This plate holds the motor that rolls our robot's forearm, and tightens its belt. Origin: motor axis; x points up to the roll axis, 41.4 mm away; y to the right.

- Motor: 60 square, pilot Ø50, four M5 screws on Ø70 at 45°, 1.2 kg.
- Housing: four pads, Ø14, with M4 threads at x 37.4 and 63.4, y ±26. They also carry off the motor's heat.
- An M5 jack screw comes through the right-hand wall at x 65.4 and can push to the left.
- Five leads leave a Ø19 tube on the roll axis and must pass.
- The way in is 70 wide, from x −34 to 89.

The distance between the axes must adjust by at least 2 mm. The set belt pulls the motor with 90 N toward the roll axis; peak motor torque is 1.2 N m. Sealed housing, 300 a year.

To tighten the belt I let the plate swing instead of slide, because the jack screw pushes sideways while the belt pulls upward. The pad at x 37.4, y 26 is the pivot, a close 4.1 mm hole. The other three screws run in slots that allow 5.5° of swing. The motor's axis lies 26 mm to the side of the pivot, so this gives 26 × 0.096 = 2.5 mm of adjustment. The jack acts 28 mm above the pivot and needs only 90 × 26 / 28 = 84 N.

6061 conducts the motor's heat to the pads. At 8 mm the plate gives the M5 motor screws ten turns of thread.

The blank is laser cut, 103 × 62 mm, which fits the way in. The mill then finishes the Ø50 pilot, the pivot and the slots, since these place the motor's axis. The belt's alignment comes from the plate's two faces, which must be flat and parallel. A Ø22 hole lets the leads through.

The pilot's 0.5 mm lead-in opens at z = 0, where the motor enters. At z = 8, on the pads, it would leave the motor's spigot a sharp edge to start in.

CAD program (OpenSCAD, mm):

```openscad
// J4 motor plate.

$fn = 96;
eps = 0.01;

LEAD_IN = 0.5;
CLEARANCE_M4 = 4.5;

MOTOR_PILOT = 50;
MOTOR_PCD = 70;
MOTOR_SCREW = 5;
MOTOR_SCREWS = 4;

J4_CENTRES = 41.39;
J4_PLATE_T = 8;
J4_PLATE_HALF = 31;
J4_PLATE_R = 6;
J4_SWING = [-3.5, 2];
J4_TUBE_D = 19;

J4_PIVOT = [J4_CENTRES - 4, 26];
J4_PIVOT_D = 4.1;
J4_CLAMPS = [[J4_CENTRES + 22, 26], [J4_CENTRES - 4, -26], [J4_CENTRES + 22, -26]];


module oblong(x0, x1, y0, y1, radius) {
    translate([x0 + radius, y0 + radius])
        offset(r = radius)
            square([x1 - x0 - 2 * radius, y1 - y0 - 2 * radius]);
}

// A slot for an M4 screw, in which a motor plate moves to tighten its belt.
module slot(point) {
    hull()
        for (angle = J4_SWING)
            translate(J4_PIVOT)
                rotate(angle)
                    translate(point - J4_PIVOT)
                        circle(d = CLEARANCE_M4);
}

// its lead-in opens at z = 0, toward the motor
module motor_pilot() {
    r = MOTOR_PILOT / 2;
    rotate_extrude($fn = 192)
        polygon([
            [0, -eps],
            [r + LEAD_IN + eps, -eps],
            [r, LEAD_IN],
            [r, J4_PLATE_T + eps],
            [0, J4_PLATE_T + eps]
        ]);
}

module motor_screws() {
    for (k = [0 : MOTOR_SCREWS - 1])
        rotate(45 + 360 * k / MOTOR_SCREWS)
            translate([MOTOR_PCD / 2, 0])
                circle(d = MOTOR_SCREW);
}

// Drawn from the motor's axis, with x toward the roll axis.
difference() {
    linear_extrude(J4_PLATE_T)
        difference() {
            oblong(-J4_PLATE_HALF, J4_CENTRES + J4_PLATE_HALF, -J4_PLATE_HALF, J4_PLATE_HALF, J4_PLATE_R);
            translate([J4_CENTRES, 0])
                circle(d = J4_TUBE_D + 3);
            for (point = J4_CLAMPS)
                slot(point);
            translate(J4_PIVOT)
                circle(d = J4_PIVOT_D);
            motor_screws();
        }
    motor_pilot();
}
```
